- Last gear of a robot vacuum's wheel drive: it turns the axle.
- Datum: gearbox-side face of the axle bearing's inner ring; heights in mm from there.
- Axle bearing: inner ring 8.17 in outside diameter; the outer ring stands still, begins at 8.27 diameter and ends at the same height.
- Axle: steel, 6 diameter, knurled from 0.2 to 3.8, full size up to 4.0.
- Driving pinion: 12 teeth, module 0.7, 20°, profile shift +0.35, from 0.6 to 4.4 high, at 19.95 centre distance.
- Gearbox floor at 0.2. Another gear turns overhead, with its face at 4.4.
- Case wall: 16.8 from the axle.
- Torque 0.28 N m in use, 0.66 N m when the wheel jams; 80 rpm, both ways.
- Closed, greased box; it should run quietly.
- 400,000 a year.

The centre distance fixes the tooth count: 2 × 19.95 / 0.7 - 12 = 45. A profile shift of -0.35 balances the pinion's and keeps that distance. The tip diameter is 32.4 mm, which clears the case wall by 0.6 mm.

At a jam the tooth force is 0.66 N m / 15.75 mm = 42 N. On a 3.4 mm face, with a form factor of about 0.36, the root sees 42 / (3.4 × 0.7 × 0.36) = 49 MPa, for short spells only. Acetal bears that, and runs quietly with little grease. Moulding gives finished teeth.

The toothed body stands from 0.6 to 4.0 mm, 0.4 mm below the gear overhead. A 0.6 mm boss rests on the bearing, so the teeth stay off the floor. The boss is 7.8 mm across, so that it touches the inner ring alone and clears the standing outer ring by 0.235 mm a side; at 8.4 mm it would overlap that ring by 0.065 mm a side and rub on it. The 5.96 mm bore is pressed on the knurl.

A ring-shaped recess 1.2 mm deep leaves a 2.2 mm web, about as thick as the rim, so the gear shrinks evenly and stays round.

CAD program (FreeCAD, mm):

```python
"""Wheel gear. z = 0 is the underside of the teeth, 0.6 above the face of the bearing's inner ring."""

import math
import FreeCAD as App
import Part
from FreeCAD import Vector


def polar(r, angle):
    return Vector(r * math.cos(math.radians(angle)), r * math.sin(math.radians(angle)), 0)


MODULE, BACKLASH, SHIFT = 0.7, 0.14, 0.35
Z_BIG = 45
OUT_W = 3.4


def teeth(count, shift=0):
    """An involute wheel of MODULE, 20 degrees, with a tooth on +x."""
    pitch, pressure = MODULE * count / 2, math.radians(20)
    base, tip, root = pitch * math.cos(pressure), pitch + MODULE * (1 + shift), pitch - MODULE * (1.25 - shift)
    involute = lambda angle: math.tan(angle) - angle
    thick = MODULE * (math.pi / 2 + 2 * shift * math.tan(pressure)) - BACKLASH / 2
    half = lambda r: math.degrees(thick / (2 * pitch) + involute(pressure) - involute(math.acos(min(base / r, 1))))
    low = max(base, root)
    flank = (low, (low + tip) / 2, tip)
    step = 360 / count
    edges = []
    for i in range(count):
        a = i * step
        rising = [polar(r, a - half(r)) for r in flank]
        falling = [polar(r, a + half(r)) for r in reversed(flank)]
        foot, end = polar(root, a - half(low)), polar(root, a + half(low))
        if low > root:
            edges.append(Part.LineSegment(foot, rising[0]).toShape())
        edges.append(Part.Arc(*rising).toShape())
        edges.append(Part.LineSegment(rising[-1], falling[0]).toShape())
        edges.append(Part.Arc(*falling).toShape())
        if low > root:
            edges.append(Part.LineSegment(falling[-1], end).toShape())
        edges.append(Part.Arc(end, polar(root, a + step / 2), polar(root, a + step - half(low))).toShape())
    return Part.Face(Part.Wire(edges))


gear = teeth(Z_BIG, -SHIFT).extrude(Vector(0, 0, OUT_W))
gear = gear.fuse(Part.makeCylinder(7.8 / 2, 0.6, Vector(0, 0, -0.6))).removeSplitter()  # bears on the inner ring alone
recess = Part.makeCylinder(25 / 2, 1.2, Vector(0, 0, OUT_W - 1.2))
recess = recess.cut(Part.makeCylinder(11 / 2, 1.2, Vector(0, 0, OUT_W - 1.2)))
gear = gear.cut(recess)
gear = gear.cut(Part.makeCylinder(5.96 / 2, OUT_W + 0.6, Vector(0, 0, -0.6)))  # pressed on the axle's knurl

result = gear
Part.show(result)
```
